Two of these grip the jacket of a flexible cord at the back of a connector and keep pull away from the terminals. One design should serve both sides; 50,000 a year. Datum: the cord's axis and the end face of the nut that carries the pair.

- Cord: 8.9 to 21.8 mm, rubber jacket, pull 133 N on the pair.
- Nut: cord hole 23 mm. A dovetail groove crosses the axis, neck 7.6, foot 10.9, depth 5.6. On its floor are two pips, one each side, 2.4 wide and 1.6 high, from 11.5 to 13.5 from the axis. Each saddle must slide over its own pip and be stopped by it when its inner face reaches the axis.
- Two M4 x 30 screws, heads 7 mm, driven from opposite sides, with square nuts 7 x 3.2. No spanner should be needed.
- Outdoors, washdown.

Because the screws are opposed, each saddle has a head seat at one ear and a nut pocket at the other, and one mould makes both. Glass-filled PA6 keeps the ears stiff under the screws.

The screws stand 36.4 mm apart, well outside the thickest cord. The jaw is an arc of 12 mm radius, 2.7 mm deep. With the saddles 16.6 mm apart it opens to 22 mm, and the screws then need 29.6 of their 30 mm. Closed, it leaves 5.4 mm. On thin cords the screw ends stand out behind, which I accept.

Coring leaves three ribs, 2.6 mm wide, that bite the jacket and keep the walls even. The nut's seat is 6.8 mm for a 7 mm nut, so it is pressed in and cannot turn.

The tongue is 7.2 mm at its neck. A channel in it clears the pip, and the channel's closed end stops the saddle at the middle. On an 8.9 mm cord the nut holds about 7 mm of the tongue's length, where each flank bears over 1.36 mm of width, so the pull of 67 N presses them with about 3.5 MPa.

The part in CadQuery (millimetres):

```python
"""Clamp saddle. Its jaw faces +Y from y = 0; the screws lie at z = 0.

The end face of the nut that carries the pair is at z = -7.1. The cord's axis
is parallel to Z at x = 0, and meets y = 0 only when the saddle is fully closed.
"""

from math import radians, tan
import cadquery as cq

DRAFT = 0.5
PLAY = 0.2
BEVEL = 25
DOVETAIL_NECK, DOVETAIL_FOOT, DOVETAIL_H = 7.4, 10.6, 5.5
PIP_W = 2.4
PIP_R = 13.5
SADDLE_W, SADDLE_H, SADDLE_DEPTH, EAR_DEPTH, EAR_BULGE = 51.2, 13.8, 16.7, 4.7, 1.7
EAR_R, EAR_BEVEL = 9.3, 12
JAW_R = 12
JAW_DEPTH = 2.7
JAW_RIB = 2.6
EAR_CORE = 9
EAR_CORE_DEPTH = 1.2
CLAMP_X = 18.2
CLAMP_D = 4
CLAMP_SEAT = 4.9
CLAMP_HEAD = 7
SQUARE, SQUARE_T = 7, 3.2  # full-height square nut M4


def rounded_rect(width, height, radius):
    return cq.Sketch().rect(width, height).vertices().fillet(radius)


def dovetail(play):
    """The guide's section under the nut's top face, less play."""
    neck, foot = DOVETAIL_NECK / 2 - play, DOVETAIL_FOOT / 2 - 1.4 * play
    half = [(foot, play - DOVETAIL_H), (neck, -1), (neck + 0.2, -0.3), (neck + 1.6, 1)]
    return half + [(-x, z) for x, z in half[::-1]]


def saddle_plan(inset):
    """The saddle's bow, seen from above, inset from its outside."""
    half = SADDLE_W / 2 + 1
    return (
        cq.Workplane("XY")
        .moveTo(-half, inset - EAR_DEPTH + 1)
        .threePointArc((0, inset - SADDLE_DEPTH), (half, inset - EAR_DEPTH + 1))
        .lineTo(half, 1)
        .lineTo(-half, 1)
        .close()
    )


def pip_channel():
    return (
        cq.Workplane("XZ", origin=(0, 0, -SADDLE_H / 2 - DOVETAIL_H))
        .placeSketch(rounded_rect(PIP_W + 4 * PLAY, 2 * DOVETAIL_H - 1, 1))
        .extrude(PIP_R, taper=DRAFT)
    )


half, top = SADDLE_W / 2, SADDLE_H / 2
slot = (SADDLE_H - 3 * JAW_RIB) / 2

front = (
    cq.Sketch()
    .arc((half - EAR_BULGE, -top), (half, 0.0), (half - EAR_BULGE, top))
    .segment((half - EAR_BULGE, top), (EAR_BULGE - half, top))
    .arc((EAR_BULGE - half, top), (-half, 0.0), (EAR_BULGE - half, -top))
    .segment((EAR_BULGE - half, -top), (half - EAR_BULGE, -top))
    .assemble()
    .vertices()
    .fillet(1.5)
)
saddle = (
    cq.Workplane("XZ")
    .placeSketch(front)
    .extrude(SADDLE_DEPTH + 1, taper=DRAFT)
    .intersect(saddle_plan(0).extrude(SADDLE_H, both=True))
    .faces("<Y")
    .edges()
    .fillet(0.7)
)

# bevels round the ears' corners
bevels = (
    cq.Workplane("XZ")
    .rect(2 * CLAMP_X, 3 * EAR_R)
    .extrude(SADDLE_DEPTH + 1)
    .pushPoints([(-CLAMP_X, 0), (CLAMP_X, 0)])
    .circle(EAR_R)
    .extrude(SADDLE_DEPTH, taper=EAR_BEVEL)
)
saddle = saddle.intersect(bevels)

# the groove in the guide's foot widens with the draft and keeps sharp corners
spread = 2 * SADDLE_DEPTH * tan(radians(DRAFT))
groove = (
    cq.Workplane("XZ", origin=(0, 0, -top - DOVETAIL_H))
    .rect(DOVETAIL_FOOT / 2, 1)
    .workplane(offset=SADDLE_DEPTH)
    .rect(DOVETAIL_FOOT / 2 + spread, 1 + spread)
    .loft(ruled=True)
)
guide = (
    cq.Workplane("XZ", origin=(0, 0, -top - PLAY))
    .polyline(dovetail(PLAY / 2))
    .close()
    .extrude(SADDLE_DEPTH - 1, taper=DRAFT)
    .cut(groove)
)
saddle = saddle.union(guide)

jaw = (
    cq.Workplane("XY", origin=(0, JAW_R - JAW_DEPTH, 0))
    .circle(JAW_R)
    .extrude(2 * SADDLE_H, both=True)
)
saddle = saddle.cut(jaw)

# coring leaves three gripping ribs
core = rounded_rect(2 * CLAMP_X - SQUARE - 4, slot, 1)
core_z = (slot + JAW_RIB) / 2
coring = (
    cq.Workplane("XZ")
    .placeSketch(
        core.moved(cq.Location(cq.Vector(0, -core_z, 0))),
        core.moved(cq.Location(cq.Vector(0, core_z, 0))),
    )
    .extrude(SADDLE_DEPTH, taper=DRAFT)
    .intersect(saddle_plan(3.2).extrude(SADDLE_H, both=True))
)
saddle = saddle.cut(coring).cut(pip_channel())

# coring of the ears
ear_core = rounded_rect(EAR_CORE, EAR_CORE, 2)
ear_coring = (
    cq.Workplane("XZ")
    .placeSketch(
        ear_core.moved(cq.Location(cq.Vector(-CLAMP_X - 0.5, 0, 0))),
        ear_core.moved(cq.Location(cq.Vector(CLAMP_X + 0.5, 0, 0))),
    )
    .extrude(EAR_CORE_DEPTH, taper=2 * DRAFT)
)
saddle = saddle.cut(ear_coring)

head = (
    cq.Workplane("XZ", origin=(-CLAMP_X, -CLAMP_SEAT, 0))
    .circle(CLAMP_HEAD / 2 + 2 * PLAY)
    .extrude(SADDLE_DEPTH - CLAMP_SEAT, taper=-DRAFT)
)
pocket = rounded_rect(SQUARE + 3 * PLAY, SQUARE + 3 * PLAY, 1)
pocket_origin = (CLAMP_X, -CLAMP_SEAT - SQUARE_T, 0)
nut_pocket = (
    cq.Workplane("XZ", origin=pocket_origin)
    .placeSketch(pocket)
    .extrude(SADDLE_DEPTH - CLAMP_SEAT, taper=-DRAFT)
)
lead_in = (
    cq.Workplane("ZX", origin=pocket_origin)
    .placeSketch(pocket)
    .extrude(1, taper=BEVEL)
)
# tight seat for the square nut
seat = (
    cq.Workplane("XZ", origin=(CLAMP_X, -CLAMP_SEAT, 0))
    .placeSketch(rounded_rect(SQUARE - PLAY, SQUARE - PLAY, PLAY))
    .extrude(SQUARE_T)
)
saddle = saddle.cut(head).cut(nut_pocket).cut(lead_in).cut(seat)

screws = (
    cq.Workplane("XZ")
    .pushPoints([(-CLAMP_X, 0), (CLAMP_X, 0)])
    .circle(CLAMP_D / 2 + 0.25)
    .extrude(SADDLE_DEPTH + 1)
)
saddle = saddle.cut(screws)

result = saddle
```
